Two lids meet on a centre line, and this slider locks both at once. Datum: top of the plate it slides on, x = 0 at its fixing point when locked; it unlocks toward -x by 10 mm.

- Plate: 2.5 mm thick. A slot 6.5 wide runs from x = -13.1 to 3.1, joined to one 4.2 wide that runs to -24.
- Lids: an opening 11.7 mm wide from x = -27.8 to 9.1. Beyond it, to x = 18.8, both have a ledge at z = 2.5, in a recess 12.3 wide.
- Under the plate, a wave spring (6.4 x 12 mm, 15 N at 0.7 mm high) and a 12 mm washer on a 2.9 mm screw keep the slider where it is left.

Upside down with full baskets, the lids push up with about 3 N. Lids that stand slightly proud must be drawn down. Wet thumbs work it, in full sun. Yearly need: 40,000.

Locked, the nose has to lie over both ledges; slid back 10 mm, it must clear them. So the top plate is 11 mm wide and ends at x = 18.4, which covers 9.3 mm of ledge, 7.8 mm of it with the flat underside, and leaves 0.7 mm clearance when open. The nose's lower edge is bevelled by 1.5 mm and draws down a lid that stands proud.

A 6 mm boss runs in the wide slot and a 3.6 mm pin in the narrow one, so the latch can't twist. The boss ends 0.7 mm below the plate: the screw and washer tighten on it, and the spring keeps its 15 N. At a friction of 0.2 on two faces, that holds the latch with about 6 N.

It is moulded in ASA for the sun. The body is hollowed from below to a 1.6 mm skirt, against sink marks. A ridge 1.8 mm high gives a wet thumb its hold.

The model, in FreeCAD:

```python
"""Latch, drawn locked and in the robot's coordinates: the brief's datum lies at x = 108, y = 0, z = 188.5."""

import math
import FreeCAD as App
import Part
from FreeCAD import Vector

WALL = 2.5
DRAFT, DEEP_DRAFT = math.tan(math.radians(1)), math.tan(math.radians(0.7))
GAP = 0.3  # between covers, and in moulded running fits
PILOT = {2.2: 1.75, 2.9: 2.3, 3.5: 2.8}  # for tapping screws
LATCH_X0, LATCH_X1, LATCH_W, LATCH_TRAVEL, LEDGE_Z = 80, 127, 11, 10, 191
LATCH_SEAT_Z = 188.5
LATCH_BOSS_X = 108
SHUT_GAP = 0.1


def outline(oblong, grow=0.0, height=0.0):
    """A closed outline round an oblong (u0, u1, v0, v1, radius), grown outward."""
    u0, u1, v0, v1, radius = oblong
    r = max(radius + grow, 0.3)
    inset = r - grow
    centres = [
        (u0 + inset, v0 + inset, 180),
        (u1 - inset, v0 + inset, 270),
        (u1 - inset, v1 - inset, 0),
        (u0 + inset, v1 - inset, 90),
    ]
    bends = []
    for u, v, start in centres:
        angles = [math.radians(start + turn) for turn in (0, 45, 90)]
        bends.append([Vector(u + r * math.cos(a), v + r * math.sin(a), height) for a in angles])
    edges = []
    for bend, following in zip(bends, bends[1:] + bends[:1]):
        edges.append(Part.Arc(*bend).toShape())
        edges.append(Part.LineSegment(bend[2], following[0]).toShape())
    return Part.Wire(edges)


def stepped(oblong, levels):
    """An outline carried through levels (height, growth): drafts, bevels and steps."""
    return Part.makeLoft([outline(oblong, grow, height) for height, grow in levels], True, True)


def drafted(oblong, start, end, grow=0.0):
    """An extrusion that narrows from start to end."""
    return stepped(oblong, [(start, grow), (end, grow - DRAFT * abs(end - start))])


def boss(d, start, end, x):
    """A round pin, d across at its lower end and wider toward its start."""
    length = start - end
    return Part.makeCone(d / 2, d / 2 + DEEP_DRAFT * length, length, Vector(x, 0, end))


def pilot(screw, mouth, floor, x):
    """The cored hole of a tapping screw, with a lead-in."""
    r, step, depth = PILOT[screw] / 2, 0.6, floor - mouth
    lead_in = Part.makeCone(screw / 2, r, step, Vector(x, 0, mouth))
    core = Part.makeCone(r, r - depth * 0.009, depth - step, Vector(x, 0, mouth + step))
    return lead_in.fuse(core)


def make_latch():
    tail, nose = LATCH_X0 + LATCH_TRAVEL + GAP, LATCH_X1 - 0.6
    whole = (tail, nose, -LATCH_W / 2, LATCH_W / 2, 5)
    body = (tail, nose - LATCH_TRAVEL, -LATCH_W / 2, LATCH_W / 2, 5)
    latch = stepped(whole, [(LEDGE_Z + SHUT_GAP, -1.5), (LEDGE_Z + 1.1, 0), (193.4, -0.04), (194.2, -1)])  # its lead-in draws the lids down
    latch = latch.fuse(drafted(body, LEDGE_Z + 1.1, LATCH_SEAT_Z, grow=-0.1)).removeSplitter()
    latch = latch.cut(drafted(body, LATCH_SEAT_Z, 192, grow=-1.7))
    latch = latch.fuse(stepped((nose - 11, nose - 5, -4, 4, 1), [(194, 0), (196, -1.2)]))  # thumb ridge
    latch = latch.multiFuse([
        boss(6, 192.5, LATCH_SEAT_Z - WALL - 0.7, LATCH_BOSS_X),
        boss(3.6, 192.5, LATCH_SEAT_Z - WALL, LATCH_BOSS_X - 12),
    ]).removeSplitter()
    latch = latch.cut(pilot(2.9, LATCH_SEAT_Z - WALL - 0.7, 192.9, LATCH_BOSS_X))
    return latch.removeSplitter()


result = make_latch()
Part.show(result)
```
